The user grips this part to tighten and loosen a drill chuck, with up to 8 N m from one hand, sometimes gloved or greasy. It also covers the mechanism.

Stations from the chuck's rear face:
- The rear cover, 40.8 mm across, ends at 6.0 and doesn't turn. Its 37.6 mm lip continues to 7.8.
- A moulded liner must turn with the sleeve and stay in it. It is 38.3 mm across from 25 to 32, 37.2 at 34.2, 36 at 35.6, 31.8 at 36.6 and 25.4 at 47.2, with a front face at 48. Twelve keys, 2.5 wide and 21.4 across, stand 1.1 mm proud of that face.
- A nose cap passes through the front: 18 mm across up to 49.25, then a 22.6 mm flange.

The drill's case allows 46 mm across. Keep it light and hard-wearing, because it gets dropped and knocked. Cost matters at 100,000 a year.

A thin shell closed at one end is a deep-drawing job. Turned from bar it would waste about nine tenths of the steel. It is drawn from 1 mm DC01, which stretches well, with generous radii at the shoulder, and painted dark grey against rust.

At 41 mm across, 8 N m is 390 N of rubbing force, so the grip needs bite. A diamond knurl, 24 mm long with a 1.5 mm pitch, is rolled up from the wall. It is 0.4 mm deep and leaves 0.85 mm of steel under the valleys, or 0.65 mm where the lugs are staked.

The front wall has an 18.4 mm hole with twelve notches, 2.7 mm wide, that take the liner's keys. They are pierced after drawing, so they stay true. Behind the liner, six lugs are staked up 0.5 mm from the bore and overlap it by 0.4 mm, so no screws or glue are needed. The mouth starts at station 6.5, 0.5 mm clear of the cover.

CAD program (build123d, mm):

```python
"""Sleeve. Its z runs from the mouth, at station 6.5, towards the nose; names that end in _Z are stations from the chuck's rear face."""

from build123d import *

GAP = 0.2
EDGE = 0.3  # chamfers
SLEEVE_D, SLEEVE_Z, SLEEVE_END_Z = 40.5, 6.5, 49
SLEEVE_CORNERS = [(SLEEVE_D, 32.8, 9), (38, 36.3, 2.5), (36, 37.2, 1.5), (26.8, SLEEVE_END_Z, 3)]  # diameter, station, radius
KNURL_D, KNURL_DEPTH = 41, 0.4  # over the diamonds, which are rolled up from the wall
KNURL_FROM, KNURL_PITCH, KNURL_ROWS, KNURL_STARTS = 0.5, 1.5, 16, 85
SLEEVE_T, SLEEVE_BORE = 1, 18.4
LUGS, LUG_ARC, LUG_H, LUG_L, LUG_CUT = 6, 9, 0.5, 0.8, 0.2  # staked up from the bore behind the liner
LINER_Z = 25
KEYS = 12
KEY_W = 2.5
NOTCH = (22, KEY_W + GAP, SLEEVE_T / 2)  # for the keys, in the sleeve: across two, width, corner radius
UP = (Align.CENTER, Align.CENTER, Align.MIN)


def sleeve_form(inset=0, trim=0):
    """The solid within the sleeve's outer face, or with inset SLEEVE_T within its inner one; trim lengthens the mouth."""
    corners = [(d / 2, z - SLEEVE_Z) for d, z, _ in SLEEVE_CORNERS]
    with BuildPart() as form:
        with BuildSketch(Plane.XZ) as section:
            Polygon((0, -trim - inset), (SLEEVE_D / 2, -trim - inset), *corners, (0, SLEEVE_END_Z - SLEEVE_Z), align=None)
            for corner, (_, _, radius) in zip(corners, SLEEVE_CORNERS):
                fillet(section.vertices().sort_by_distance(corner)[0], radius)
        revolve(axis=Axis.Z)
        if inset:
            offset(amount=-inset)
    return form.part


def diamond_knurl():
    """A drum of four-sided pyramids, on a grid of half pitches."""
    def point(step, row):
        tip = (step + row) % 2 and 0 < row < 2 * KNURL_ROWS
        radius = KNURL_D / 2 - (0 if tip else KNURL_DEPTH)
        return Vector(radius, 0, KNURL_FROM + row * KNURL_PITCH / 2).rotate(Axis.Z, step * 180 / KNURL_STARTS)

    facets = [[point(step, row) for step in range(2 * KNURL_STARTS)] for row in (0, 2 * KNURL_ROWS)]
    for step in range(2 * KNURL_STARTS):
        for row in range(2 * KNURL_ROWS):
            a, b = (step + 1, step) if (step + row) % 2 else (step, step + 1)  # the valley crosses from a to b
            facets += [[point(a, row), point(b, row + 1), tip] for tip in (point(b, row), point(a, row + 1))]
    return Solid(Shell([Face(Wire.make_polygon(corners)) for corners in facets]))


staked = True

front, furrow = LINER_Z - SLEEVE_Z, LUG_L * LUG_H / LUG_CUT
with BuildPart() as hollow:
    add(sleeve_form(SLEEVE_T))
    with BuildSketch():  # the opening, notched for the liner's keys
        Circle(SLEEVE_BORE / 2)
        with PolarLocations(0, KEYS // 2, angular_range=180):
            RectangleRounded(*NOTCH)
    extrude(amount=SLEEVE_END_Z)
    if staked:  # the lugs, and the furrows that their metal comes from
        for z, length, mode in ((front, LUG_L, Mode.SUBTRACT), (front - LUG_L, furrow, Mode.ADD)):
            with BuildSketch(*[Plane.XZ.rotated((0, 0, k * 360 / LUGS)) for k in range(LUGS)]):
                with Locations((SLEEVE_D / 2 - SLEEVE_T + LUG_CUT, z)):
                    Rectangle(LUG_CUT + LUG_H, length, align=Align.MAX)
            revolve(axis=Axis.Z, revolution_arc=LUG_ARC, mode=mode)
with BuildPart() as sleeve:
    add(sleeve_form())
    chamfer(sleeve.edges().sort_by(Axis.Z)[0], EDGE)
    with Locations((0, 0, KNURL_FROM)):
        Cylinder(KNURL_D, KNURL_ROWS * KNURL_PITCH, align=UP, mode=Mode.SUBTRACT)
    add(diamond_knurl())
    add(hollow.part, mode=Mode.SUBTRACT)

result = sleeve.part
```
